Each side strap of a lunch carrier turns on a bracket at the outside of the bottom bowl, two brackets to a carrier and 200,000 a year. The bowl is 0.5 mm stainless steel with a wall radius of 55 mm, and it may not be pierced. The hinge axis is level, 4.5 mm outside the wall. The strap's rolled end is 18 mm wide and 5.1 mm across, on a 2.5 mm rivet. It swings from upright, outwards and on until it hangs 4.5° past straight down. A bead on the bowl ends 3.3 mm below the axis. The strap pulls up with as much as 80 N, and the joint is washed in a dishwasher every day.

With no holes allowed in the bowl, the bracket has to be welded on, and its back must fit the wall. I fold a channel from cold-rolled 304 stainless strip, 0.8 mm thick. That is 1.6 times the wall, close enough for sound spot welds. The back is 18 mm high, which leaves room for two welds one above the other, and it is formed in three gentle facets that follow the 55 mm radius.

Two ears stand 18.4 mm apart, 0.2 mm clear of the strap on each side. Their holes are 2.6 mm. At 40 N an ear, the bearing pressure is 40 / (2.5 x 0.8) = 20 MPa.

The lower end stops 3 mm below the axis, just above the bead. Below that the channel is open, so the strap can hang down. The ears are rounded to 3 mm round the rivet and slope back towards the wall above it. A progressive die pierces and bends it all.

The part in FreeCAD (millimetres):

```python
"""Hinge lug. A channel whose back lies on the bowl and whose ears flank the strap's knuckle."""

import FreeCAD as App
import Part
from FreeCAD import Vector
from math import radians, tan

BOWL_R = 55
STRAP_W = 18
HINGE_OUT = 4.5
RIVET_D = 2.5
CLOSE_PLAY = 0.1  # of the rivet in the ears' holes
PLAY = 0.2  # each side of the strap
LUG_T, LUG_H = 0.8, 18  # room for two spot welds, one above the other
LUG_W = STRAP_W + 2 * PLAY + 2 * LUG_T
LUG_ANGLE, LUG_CURVE = 7, 20  # the lug's back is formed to the bowl's wall
LUG_KNEE = BOWL_R * tan(radians(LUG_ANGLE / 2))
EAR_R, EAR_RISE, EAR_BACK, EAR_CORNER = 3, 2, 2, 1
EAR_ROOT = -HINGE_OUT - (LUG_W / 2 - LUG_KNEE) * tan(radians(LUG_ANGLE))
LUG_HALF = [(-HINGE_OUT, LUG_KNEE), (EAR_ROOT, LUG_W / 2), (EAR_R, LUG_W / 2)]
EAR = [(EAR_R, -EAR_R), (EAR_R, EAR_RISE), (-EAR_BACK, LUG_H - EAR_R)]

X, Y, Z = Vector(1, 0, 0), Vector(0, 1, 0), Vector(0, 0, 1)
TOL = 1e-5


def prism(points, direction):
    """Extrude the closed polygon through the points."""
    return Part.Face(Part.makePolygon(points + points[:1])).extrude(direction)


def edges_at(shape, axis, x):
    """The edges parallel to the axis that lie at x."""
    return [
        e for e in shape.Edges
        if abs(e.CenterOfMass.x - x) < TOL
        and abs(abs(e.tangentAt(e.FirstParameter).dot(axis)) - 1) < TOL
    ]


# The channel, bent from sheet
outline = [(x, -y) for x, y in reversed(LUG_HALF)] + LUG_HALF
channel = prism([Vector(x, y, -EAR_R) for x, y in outline], Z * LUG_H)
channel = channel.makeFillet(LUG_CURVE, edges_at(channel, Z, -HINGE_OUT))
channel = channel.makeFillet(2 * LUG_T, edges_at(channel, Z, EAR_ROOT))
open_faces = [
    f for f in channel.Faces
    if f.CenterOfMass.x > EAR_R - TOL
    or f.CenterOfMass.z > LUG_H - EAR_R - TOL
    or f.CenterOfMass.z < -EAR_R + TOL
]
channel = channel.makeThickness(open_faces, -LUG_T, 1e-4)

# The outline of the ears, seen from the side
outline = [(EAR_ROOT, -EAR_R), *EAR, (EAR_ROOT, LUG_H - EAR_R)]
side = prism([Vector(x, LUG_W, z) for x, z in outline], Y * (-2 * LUG_W))
side = side.makeFillet(EAR_R, edges_at(side, Y, EAR_R))
side = side.makeFillet(EAR_CORNER, edges_at(side, Y, -EAR_BACK))

rivet_hole = Part.makeCylinder(
    (RIVET_D + CLOSE_PLAY) / 2, 2 * LUG_W, Vector(0, -LUG_W, 0), Y
)

result = channel.common(side).cut(rivet_hole)
Part.show(result)
```
